Design the rolling element for a gearbox bearing that has no rings: it rolls between a hardened 75 h5 shaft journal and a concentric 82 G6 gear bore. It sits with its axis parallel to the shaft in a steel cage pocket 13.8 mm long with R0.3 corners, 3.62 mm wide at a radius of 39.25 mm from the shaft axis, and needs some end play there. The most heavily loaded one takes 8.3 kN standing still, the gear can tilt slightly, and each spins at up to 33,600 rpm against the cage in oil at -30 to +140 °C; with 66 in each of 50,000 bearings, that makes 3.3 million a year.

The raceways set the diameter: (82 - 75) / 2 = 3.5 mm. A length of 13.5 mm leaves 0.3 mm of end play, and R0.4 corners clear the pocket's R0.3.

Less its corners, the roller bears on 12.7 mm, so 8.3 kN is about 650 N/mm. Against the journal that gives a contact pressure near 3,800 MPa, under the 4,000 MPa on which ISO 76 bases static ratings. This calls for through-hardened 100Cr6, at 62 HRC.

A tilted gear loads one end more than the other, so the radius falls 0.01 mm over the last 2 mm at each end.

At millions a year the shape stays a plain solid cylinder. Wire is cropped and squared in a header, whose die would not fill sharp corners. The slugs are hardened, ground centreless, profiled and superfinished, and the flat ends stay unground. Sorting into 0.002 mm groups lets the rollers in one bearing share the load.

The part in CadQuery (millimetres):

```python
"""Roller."""

import cadquery as cq

SHAFT_D = 75  # journal 75 h5
GEAR_BORE = 82  # bore 82 G6
ROLLER_D = (GEAR_BORE - SHAFT_D) / 2
ROLLER_L = 13.5
ROLLER_CORNER = 0.4
END_RELIEF = 0.01  # fall of the radius toward each end, against edge stress
RELIEF_L = 2

r, end = ROLLER_D / 2, ROLLER_L / 2
roller = (
    cq.Workplane("XZ")
    .polyline([(0, -end), (r - END_RELIEF, -end), (r, RELIEF_L - end), (r, end - RELIEF_L), (r - END_RELIEF, end),
               (0, end)])
    .close()
    .revolve(360, (0, 0), (0, 1))
    .faces("|Z")
    .edges()
    .fillet(ROLLER_CORNER)
)

result = roller
```
